The thigh of a small walking robot is built round two servos lying end to end. I need the piece that seats both cases and carries the pivots opposite their shafts.

Origin on the lift shaft, mm; the knee shaft is parallel, at x = −42.6. z runs along the shafts toward the horns.
- Cases: x −16.7 to 6.1 and −48.7 to −25.9, y ±6, undersides at z = −13. They reach 65 °C.
- M2 × 30 pan head screws at x = −5.3 and −37.3, y = ±8.2, run to nuts at z = 13.2 to 14.8.
- Pivot pins, 4 × 6, on both shaft lines, z −19 to −13, without play. Side load up to 12 N.
- Yokes turn beyond z = −16.3. Past the lift shaft, stay within 13.3 of it.
- Both servo leads leave at the outer ends, z = −7.5. They need one anchor between the servos for a 2.5 mm cable tie.

Bending in the plane of motion is 0.3 N m at stall. 120 a year.

Both servos warm this piece, so it is solid ABS. It is printed with the pockets up, and the pin clamps flex along the layers.

One part for both seats fixes the distance between the pivots. Their 4 mm bores are reamed in one jig, so they stay parallel. At each end a 1 mm slit and a cross screw lock the pin, which is shut in by the servo above it.

Each pocket has a 3 mm floor, walls 3 mm up the case, and lands that bear on its flanks beside the clamp screws. The lobes for those screws sink the heads 1.8 mm, clear of the yokes.

Between the pockets only the floor runs on, 3 mm thick and 15.4 mm wide. The load bends it edgewise: 300 N mm / (3 × 15.4² / 6) = 2.5 MPa, even if it had no help from the thigh's other half. A small bridge stands 1.3 mm above this floor, and the tie goes under it.

The model, in CadQuery:

```python
"""Femur bottom."""

import math
import cadquery as cq

FEMUR = 42.6
LEAD_IN = 0.4
CLEAR_D = 2.2
PILOT_D = 1.7
HEAD_SEAT_D = 4.2
PIN_D = 4
PIN_LEAD_IN = 0.3
CASE_L, CASE_W, CASE_X = 22.8, 12, -5.3
CASE_BOTTOM = -13
CASE_END = CASE_X + CASE_L / 2
POCKET_PLAY = 0.15
LAND_L = 5  # lands in each pocket bear on the case without play, so that this piece neither rocks nor twists under its screws
HALF_L = 32
HALF_W = 20.5
HALF_NOSE = CASE_X + HALF_L / 2
CLAMP_Y = 8.2
TRAY_BOTTOM, TRAY_TOP, TRAY_W, TRAY_TAIL = -16, -10, 15.4, -18.3
LOBE_L, CLAMP_SEAT = 10, -14.2  # the lobes are as deep as the tray on both sides of the clamp screws' heads
WALL_END = CASE_END + POCKET_PLAY - 1.5  # the pocket's walls stop short of the jaws
JAW_W, JAW_ROOT, JAW_ROOT_R, SLIT_W = 10, 5.3, 1.2, 1  # the slit ends in the pin's bore, clear of the clamp screws' line
LOCK_X, LOCK_Z = 8.5, -13
TIE_SLOT = (3, 1.3)
TIE_BAR = 1.8
BOTH = (1, -1)
UPWARD = (True, True, False)


def from_half(half):
    return half + [(x, -y) for x, y in half[::-1] if y]


def cross_hole(x, z, d, y0, y1):
    """A hole along y."""
    return cq.Workplane("XZ", origin=(x, y0, z)).circle(d / 2).extrude(y0 - y1)


def lands(foot, mouth):
    """A land on each flank of the case beside the clamp screws, with a lead-in at the mouth."""
    flank, wall = CASE_W / 2, CASE_W / 2 + POCKET_PLAY
    return (
        cq.Workplane("YZ", origin=(CASE_X, 0, 0))
        .polyline([(wall, foot), (flank, foot), (flank, mouth - 2 * POCKET_PLAY), (wall, mouth)])
        .close()
        .extrude(LAND_L / 2, both=True)
        .mirror("XZ", union=True)
    )


def servo_tray():
    """The pocket that one servo stands in, with a lobe for each clamp screw and a slit clamp for the pivot pin under its shaft."""
    height = TRAY_TOP - TRAY_BOTTOM
    tray = (
        cq.Workplane("XY", origin=(0, 0, TRAY_BOTTOM))
        .polyline(from_half([(TRAY_TAIL, TRAY_W / 2), (WALL_END, TRAY_W / 2), (JAW_ROOT, TRAY_W / 2 - 1), (JAW_ROOT, JAW_W / 2), (HALF_NOSE, JAW_W / 2)]))
        .close()
        .extrude(height)
    )
    tray = (
        tray.edges("|Z")
        .filter(lambda e: math.dist((e.Center().x, abs(e.Center().y)), (JAW_ROOT, JAW_W / 2)) < 0.01)
        .fillet(JAW_ROOT_R)
    )
    tray = tray.edges("|Z and >X").fillet(0.8)
    tray = tray.union(cq.Workplane("XY", origin=(CASE_X, 0, TRAY_BOTTOM)).box(LOBE_L, HALF_W, height, centered=UPWARD))

    seats = (  # seats for the clamp screws' heads
        cq.Workplane("XY", origin=(0, 0, TRAY_BOTTOM))
        .pushPoints([(CASE_X, side * HALF_W / 2) for side in BOTH])
        .slot2D(HALF_W - 2 * CLAMP_Y + HEAD_SEAT_D, HEAD_SEAT_D, 90)
        .extrude(CLAMP_SEAT - TRAY_BOTTOM)
    )
    pocket = (
        cq.Workplane("XY", origin=(CASE_X, 0, CASE_BOTTOM))
        .box(CASE_L + 2 * POCKET_PLAY, CASE_W + 2 * POCKET_PLAY, TRAY_TOP - CASE_BOTTOM, centered=UPWARD)
    )
    wall_gap = (
        cq.Workplane("XY", origin=(0, 0, CASE_BOTTOM))
        .polyline(from_half([(WALL_END, HALF_W / 2), (CASE_END + POCKET_PLAY, HALF_W / 2)]))
        .close()
        .extrude(TRAY_TOP - CASE_BOTTOM)
    )
    tray = tray.cut(seats).cut(pocket.union(wall_gap))

    rim = cq.selectors.BoxSelector(
        (TRAY_TAIL + 1, -CASE_W / 2 - 0.2, TRAY_TOP - 0.1),
        (0, CASE_W / 2 + 0.2, TRAY_TOP + 0.1),
    )
    tray = tray.edges(rim).chamfer(LEAD_IN)
    tray = tray.union(lands(CASE_BOTTOM, TRAY_TOP - LEAD_IN))

    # the pin goes in from the pocket, so that its bore bears right up to the face beside the yoke
    tray = (
        tray.copyWorkplane(cq.Workplane("XY", origin=(0, 0, CASE_BOTTOM)))
        .pushPoints([(0, 0)])
        .cskHole(PIN_D, PIN_D + 2 * PIN_LEAD_IN, 90)
    )
    slit = cq.Workplane("XY", origin=(0, 0, TRAY_BOTTOM)).box(HALF_NOSE, SLIT_W, height, centered=(False, True, False))
    return (
        tray.cut(slit)
        .cut(cross_hole(LOCK_X, LOCK_Z, CLEAR_D, -JAW_W / 2, 0))
        .cut(cross_hole(LOCK_X, LOCK_Z, PILOT_D, 0, JAW_W / 2))
        .copyWorkplane(cq.Workplane("XY", origin=(0, 0, TRAY_TOP)))
        .pushPoints([(CASE_X, side * CLAMP_Y) for side in BOTH])
        .hole(CLEAR_D)
    )


tray = servo_tray()
floor = (
    cq.Workplane("XY", origin=(-FEMUR / 2, 0, TRAY_BOTTOM))
    .box(FEMUR + 2 * TRAY_TAIL, TRAY_W, CASE_BOTTOM - TRAY_BOTTOM, centered=UPWARD)
)
bridge = (  # bridge for the tie round both servos' leads
    cq.Workplane("XY", origin=(-FEMUR / 2, (TIE_BAR - TRAY_W) / 2, CASE_BOTTOM + TIE_SLOT[1]))
    .box(FEMUR + 2 * TRAY_TAIL, TIE_BAR, TRAY_TOP - CASE_BOTTOM - TIE_SLOT[1], centered=UPWARD)
)

result = (
    tray.union(floor)
    .union(tray.mirror("YZ", (-FEMUR / 2, 0, 0)))
    .union(bridge)
)
```
